The jaw of our face robot is a flat plate that has to stand 28 mm in front of the nose, also a flat plate. Design the bracket between them. Datum: the point midway between two M3 screws in the nose's front, 14 mm apart on a level line. The screws come from behind, so their nuts are on the bracket's side. The jaw's two M3 screws, also 14 mm apart, are 14 mm above the datum and come from the front. A learner must reach all four nuts with a 5.5 mm spanner. Screw heads on the floor plate reach up to 12.5 mm below the datum. Allow for 10 N pushing the jaw backward at its top edge, 26.5 mm above the datum. Other holes should follow our 7 mm grid. Colour: red. Quantity: 500 a year, without press tools.

A channel open at the top joins the two upright plates and leaves 25 mm between its walls, so a spanner comes in from above. It is laser-cut from 1.5 mm DC01 steel and bent twice.

The push at the jaw's top edge acts 31 mm above the channel's floor. Across a row of three holes the 22 mm strip keeps 11.8 mm, so the stress is 10 × 31 / (11.8 × 1.5² / 6) = 70 MPa. The steel yields at 140 MPa or more.

Each wall and the floor have nine holes on the 7 mm grid. The lowest wall holes are 5.5 mm above the underside, just high enough for a nut to clear the bend. That close to a bend a hole would be pulled out of shape, so the holes beside the bends are drilled afterwards. Holes are 3.4 mm, because 60 µm of red powder coat on their walls takes them to about 3.3 mm.

The model, in FreeCAD:

```python
"""Jaw bracket.

X runs backward from the jaw to the nose, Z up. The origin is the middle of the underside; the brief's datum is at (14, 0, 5.5).
"""

import math
import FreeCAD as App
import Part
from FreeCAD import Vector

PITCH = 7
SHEET_T, BEND_R, BRACKET_HOLE_D, BRACKET_CORNER_R = 1.5, 1, 3.4, 2
BRACKET_W = 3 * PITCH + 1
CHANNEL_DEPTH, CHANNEL_H, CHANNEL_FIRST = 28, 23.5, 5.5  # jaw bracket
CHANNEL_LINE = [(-(CHANNEL_DEPTH - SHEET_T) / 2, CHANNEL_H), (-(CHANNEL_DEPTH - SHEET_T) / 2, SHEET_T / 2),
                ((CHANNEL_DEPTH - SHEET_T) / 2, SHEET_T / 2), ((CHANNEL_DEPTH - SHEET_T) / 2, CHANNEL_H)]


def edges_at(shape, points):
    """The edges whose middle lies at one of the (x, z) points."""
    return [edge for edge in shape.Edges
            if any(math.dist((edge.CenterOfMass.x, edge.CenterOfMass.z), point) < 0.01 for point in points)]


def folded(line, thickness=SHEET_T):
    """A strip bent along a middle line, with its four free corners rounded."""
    (left, top), (_, floor), (right, _), _ = line
    half = thickness / 2
    outer = [(left - half, top), (left - half, floor - half), (right + half, floor - half), (right + half, top)]
    inner = [(right - half, top), (right - half, floor + half), (left + half, floor + half), (left + half, top)]
    points = [Vector(x, -BRACKET_W / 2, z) for x, z in outer + inner]
    profile = Part.Face(Part.makePolygon(points + [points[0]]))
    strip = profile.extrude(Vector(0, BRACKET_W, 0))
    strip = strip.makeFillet(BEND_R + thickness, edges_at(strip, outer[1:3]))
    strip = strip.makeFillet(BEND_R, edges_at(strip, inner[1:3]))
    corners = edges_at(strip, (line[0], line[-1]))
    return strip.makeFillet(BRACKET_CORNER_R, corners)


channel = folded(CHANNEL_LINE)
holes = []
for i in range(3):
    for j in (-1, 0, 1):
        holes.append(Part.makeCylinder(BRACKET_HOLE_D / 2, CHANNEL_DEPTH + 2,
                                       Vector(-CHANNEL_DEPTH / 2 - 1, j * PITCH, CHANNEL_FIRST + i * PITCH),
                                       Vector(1, 0, 0)))
        holes.append(Part.makeCylinder(BRACKET_HOLE_D / 2, SHEET_T + 2,
                                       Vector((i - 1) * PITCH, j * PITCH, -1)))

result = channel.cut(holes)
Part.show(result)
```
